At the plus end of an 18650 cell, the can's rim is minus and lies beside the plus cap. A copper strip 8 mm wide, at plus potential, crosses that rim. We need an insulator between them.

Measured from the rim's flat face: the flat runs from 13 to 17.6 mm diameter, and inside it is a recess with the cell's vents, which must stay open. The cap, 8 mm wide, ends 0.1 mm above the rim. The strip's underside is 0.5 mm above it, except at the middle of each cap, where a dimple 0.4 mm deep reaches down to the cap for the weld. A plastic holder's lip presses on the insulator from outside. Cells run at up to 60 °C, hotter in a fault, and the pack has 21 V at most. Ten go into each module, which makes 200,000 a year.

A flat ring does the job. Its outside is 17.6 mm, the full flat of the rim, and its bore is 13 mm, so it leaves the vents open. That gives a band 2.3 mm wide, enough to handle and stick down.

Vulcanised fibre suits the place: it doesn't melt on a hot cell, and a pressed edge doesn't easily cut it. At 0.25 mm thick it stays 0.25 mm below the strip, so it can't lift the strip off the cap before welding.

At 200,000 a year the rings are cut from self-adhesive sheet with a steel-rule die, many at a stroke.

The model, in build123d:

```python
"""Terminal ring."""

from build123d import *

RING_D, RING_BORE, RING_T = 17.6, 13, 0.25


def outline(corners):
    """A face from corners (x, y) or (x, y, radius)."""
    face = Face(Wire.make_polygon([c[:2] for c in corners]))
    for x, y, radius in (c for c in corners if len(c) == 3):
        face = face.fillet_2d(radius, [face.vertices().sort_by_distance((x, y, 0))[0]])
    return face


def revolved(profile):
    with BuildPart() as part:
        with BuildSketch(Plane.XZ):
            add(outline(profile))
        revolve(axis=Axis.Z)
    return part.part


outer = RING_D
bore = RING_BORE
length = RING_T

result = revolved([(bore / 2, 0), (outer / 2, 0), (outer / 2, length), (bore / 2, length)])
```
